Root of a drone's folding arm: it joins the arm tube to a hinge on the body. Datum: the fold axis, with the arm hanging; mm.
- Tube: 22 outside, 20 inside, its axis 2 outward of the fold axis. It starts 8.5 below the axis. A 2.7 hole for an M2.5 cross screw runs through it 21.5 below the axis, square to the fold axis.
- Hinge: a fork 17 wide inside and 26 outside, with a 4.96 pin. A shim (8 × 0.5) and a wave washer (10 × 0.5, with 0.2 of wave left) take up the side play, and must go into the fork with this part.
- The fork's stop faces lie 5.5 from the axis, for the hanging and the level arm.
- Lock: with the arm level, a sprung 4.2 bar, its locking flats 1.8 below its centre, slides 6 above the axis, between 11.5 and 17.5 behind it. The rising arm must push it back by itself. It then wedges at 8° about 2.8 into its travel.
- Three motor leads pass from the tube through the fork.
- Proof: 13 N·m, up or down. Yearly need: 1,800.

Most of this part is round, so it is turned and bored from aluminium 6061-T6 bar. The lugs are then milled from the same bar, and the whole is anodised.

The bore is 22.1 mm and 26.5 mm deep, with 0.1 mm of room for epoxy. A cross screw hole backs up the bond. A 26 mm collar ends 5.5 mm from the fold axis and meets the fork's stops in both positions.

Two lugs of 3.8 mm stand 9 mm apart, and the leads pass between them from a 17 × 9 mm slot in the floor. Each nose is a cam that drives the bar back; behind it lies the 8° ledge where the bar wedges. Upward thrust pulls on the lugs' heels, so these run into the collar with a 3 mm radius. I estimate 185 MPa there at proof, which a test must confirm.

Shallow seats in the lugs' sides, 0.3 and 0.5 mm deep, carry the washers into the fork.

CAD program (CadQuery, mm):

```python
"""Arm socket, hanging: z up from the level of the fold axis, x outward from the tube's axis. The fold axis lies at x = -2."""

import math
import cadquery as cq

M25_CLEAR = 2.7
CHANNEL_W = 17
NOSE = 5.5                          # fold axis to both stop faces, and to the socket's collar
LEAD_IN = 0.3
PIN_HOLE, PIN_PLAY = 5, 0.04
WASHER_T, SHIM, WAVE = 0.5, (5, 8), (5.3, 10)       # one each side of the lugs, stuck in its seat with grease before they enter the fork
WAVE_SPARE = 0.2                    # what is left of the washer's wave in the fork
BOLT_X = -11.5
BOLT_Z = 6
BOLT_LAND = 1.8
SLOT_PLAY = 0.1
ARM_D = 22
BOND = 0.1                          # room for the epoxy that holds the arm tube, on the diameter
ARM_OFFSET = 2                      # tube axis outside the fold axis
SOCKET_D, SOCKET_BORE, SOCKET_END, SOCKET_FLOOR = 25, ARM_D + BOND, -35, -8.5
COLLAR_D, COLLAR_L, BEAD_L = 26, 3, 2.2
LUG_SIDE, LUG_GAP = 0.2, 9
LUG_W = CHANNEL_W - 2 * LUG_SIDE
SHIM_SEAT, WAVE_SEAT = (SHIM[1] + 0.2, WASHER_T - LUG_SIDE), (WAVE[1] + 0.2, WASHER_T + WAVE_SPARE - LUG_SIDE)      # diameter and depth
LUG_END, LUG_NOSE, LUG_HEEL, LUG_R = 9.2, 15.3, 6, 2
LUG_ROOT_R = 3                      # thrust pulls on the lugs' heels, so these blend into the collar, between the cheeks
WEDGE, WEDGE_SPARE = 8, 2           # self-locking, and drawn with 20 to 35 N after a flight; with all play taken up the bolt has this far to go, 0.28 of lift for tolerance and wear
LOCK_PLAY = SLOT_PLAY / 2 + 1.5 * PIN_PLAY      # of bolt and pivot, at the ledge
WEDGE_MEET = WEDGE_SPARE + LOCK_PLAY / math.tan(math.radians(WEDGE))       # where the lands first touch
LEAD_SLOT_L = 17                    # way for the motor leads
CROSS_Z, SPOT_D, SPOT_DEPTH = -21.5, 6, 0.4
LEDGE_Z = -BOLT_X + WEDGE_MEET
LEDGE_X = BOLT_Z - ARM_OFFSET - BOLT_LAND / math.cos(math.radians(WEDGE))


def ledge(z):
    return LEDGE_X - (z - LEDGE_Z) * math.tan(math.radians(WEDGE))


# corners (x, z, radius)
LUG = [(-COLLAR_D / 2, -NOSE, 0), (-COLLAR_D / 2, SOCKET_FLOOR, 0), (COLLAR_D / 2, SOCKET_FLOOR, 0), (COLLAR_D / 2, LUG_END, 0), (ledge(LUG_END), LUG_END, LUG_R), (ledge(LUG_NOSE), LUG_NOSE, 0.3),
       (ledge(LUG_NOSE) - 2.5, LUG_NOSE, 3), (-ARM_OFFSET - NOSE, LUG_HEEL, 6), (-ARM_OFFSET - NOSE, -NOSE, LUG_ROOT_R)]
STEP = (COLLAR_D - SOCKET_D) / 2
SOCKET_SKIN = [(COLLAR_D / 2 - LEAD_IN, SOCKET_END), (COLLAR_D / 2, SOCKET_END + LEAD_IN), (COLLAR_D / 2, SOCKET_END + BEAD_L - STEP), (SOCKET_D / 2, SOCKET_END + BEAD_L + STEP),
               (SOCKET_D / 2, -NOSE - COLLAR_L - STEP), (COLLAR_D / 2, -NOSE - COLLAR_L + STEP), (COLLAR_D / 2, -NOSE)]

bore = SOCKET_BORE / 2

lugs = cq.Workplane("XZ").polyline([(x, z) for x, z, r in LUG]).close().extrude(LUG_W / 2, both=True)
for x, z, r in LUG:
    if r:
        lugs = lugs.edges(cq.selectors.NearestToPointSelector((x, 0, z))).fillet(r)
lugs = (
    lugs
    .intersect(cq.Workplane("XY").circle(SOCKET_D / 2).extrude(LUG_NOSE + 1, both=True))
    .cut(cq.Workplane("XY").box(COLLAR_D, LUG_GAP, 2 * LUG_NOSE + 2))
    .cut(cq.Workplane("XZ", origin=(-ARM_OFFSET, 0, 0)).circle(PIN_HOLE / 2).extrude(CHANNEL_W, both=True))
)
for side, (seat_d, depth) in ((1, SHIM_SEAT), (-1, WAVE_SEAT)):
    seat = cq.Workplane("XZ", origin=(-ARM_OFFSET, side * LUG_W / 2, 0)).circle(seat_d / 2).extrude(side * depth)
    lugs = lugs.cut(seat)

socket = (
    cq.Workplane("XZ")
    .polyline([(0, SOCKET_FLOOR), (bore, SOCKET_FLOOR), (bore, SOCKET_END + 0.5), (bore + 0.5, SOCKET_END), *SOCKET_SKIN, (0, -NOSE)])
    .close()
    .revolve(360, (0, 0), (0, 1))
    .union(lugs)
    .cut(cq.Workplane("XY", origin=(0, 0, SOCKET_FLOOR)).slot2D(LEAD_SLOT_L, LUG_GAP).extrude(-NOSE - SOCKET_FLOOR))
    .cut(cq.Workplane("YZ", origin=(0, 0, CROSS_Z)).circle(M25_CLEAR / 2).extrude(SOCKET_D / 2, both=True))
)
for s in (-1, 1):
    spot = cq.Workplane("YZ", origin=(s * SOCKET_D / 2, 0, CROSS_Z)).circle(SPOT_D / 2).extrude(-s * SPOT_DEPTH)
    socket = socket.cut(spot)

result = socket
```
